A small robot car needs a belly panel under its nose. It carries the front caster and passes its load to the side plates; the battery cradle is screwed to it. Distances are in mm from the caster's swivel axis: x rearward, y sideways.

- Top face: against the nose's chin, which reaches back to x 7, and the lower edges of two side plates, between y 38.5 and 40 on each side.
- Caster: an 8.0 barrel on the axis and M3 screws at y ±17 pass through the panel into the chin.
- Cradle: two 6 mm feet stand on the top face at x 29, y ±19, each with a 2.9 screw from below.
- A sensor board, 18 wide and 1.6 thick, lies in the panel's plane. Its rear end is at x -5.8, and the panel should back it up in a frontal knock.
- Gearmotors begin at x 38.
- Load: 55 N upward at the caster's wheel, 15 from the axis in any direction.
- Indoor use; 10,000 a year.

The panel is flat, so one piercing and one blanking station make it from 1.5 mm 5052-H32.

It is 80 wide, so its edges lie fully under both side plates and push the caster's load straight into them. With the wheel swung sideways, the nearer edge takes 55 x (39.25 + 15)/78.5 = 38 N, which bends the middle with 38 x 39.25 = 1,490 N mm. The weakest section runs through the barrel hole: 33.9 mm of metal, 12.7 mm³, so 117 MPa. The alloy yields near 195, and the chin above helps.

The barrel hole is 8.2, so the barrel locates the caster; the M3 holes are 3.3 and only clear their screws. The cradle's holes are 3.1.

A notch in the front edge takes the sensor board with 0.15 at each side and 0.2 behind. It stops the board turning, and takes a knock on its front edge-on. The rear edge ends at x 36.5, 1.5 short of the motors' limit.

The part in build123d (millimetres):

```python
"""Floor plate. The belly under the nose. Its edges bear under the side plates, and its rear end is screwed to the battery cradle.

Here x runs rearward from the nose's face, so the caster's swivel axis is at x = 24; z runs up from the ground, and the top face is at z = 20.
"""

from build123d import *

SHEET = 1.5
HALF = 40
SILL = 20
M3_CLEAR = 3.3
FLOOR_FROM, FLOOR_TO, FLOOR_HALF = 14, 60.5, HALF
FOOT_X, FOOT_Y, FOOT_CLEAR = 53, 19, 3.1  # where the battery cradle stands on the floor plate
SWIVEL_X = 24
BASE_SCREW_Y = 17
BARREL_D = 8
LINE_SIZE = (18, -14, 18.2)


def profile(points):
    """A closed outline through (u, v) or (u, v, corner radius) points."""
    points = [(*p, 0)[:3] for p in points]
    if sum(a[0] * b[1] - a[1] * b[0] for a, b in zip(points, points[1:] + points[:1])) < 0:
        points.reverse()
    with BuildSketch() as sketch:
        Polygon(*[p[:2] for p in points], align=None)
        for u, v, r in points:
            if r:
                fillet(sketch.vertices().sort_by_distance((u, v, 0))[0], r)
    return sketch.sketch.face()


def both_sides(points):
    """An outline that is symmetric about v = 0, from its upper half."""
    return [*points, *[(p[0], -p[1], *p[2:]) for p in reversed(points)]]


BARREL_HOLE = BARREL_D + 0.2
LINE_NOTCH = (LINE_SIZE[2] + 0.2, LINE_SIZE[0] / 2 + 0.15)
FLOOR_OUTLINE = both_sides([(*LINE_NOTCH, 0.4), (FLOOR_FROM, LINE_NOTCH[1], 0.8), (FLOOR_FROM, FLOOR_HALF, 3), (FLOOR_TO, FLOOR_HALF, 1.5)])
FEET = [(FOOT_X, s * FOOT_Y) for s in (-1, 1)]
FLOOR_HOLES = [(SWIVEL_X, 0, BARREL_HOLE), *[(SWIVEL_X, s * BASE_SCREW_Y, M3_CLEAR) for s in (-1, 1)], *[(*at, FOOT_CLEAR) for at in FEET]]

with BuildPart() as floor:
    with BuildSketch(Plane.XY.offset(SILL - SHEET)):
        add(profile(FLOOR_OUTLINE))
        for x, y, d in FLOOR_HOLES:
            with Locations((x, y)):
                Circle(d / 2, mode=Mode.SUBTRACT)
    extrude(amount=SHEET)

result = floor.part
```
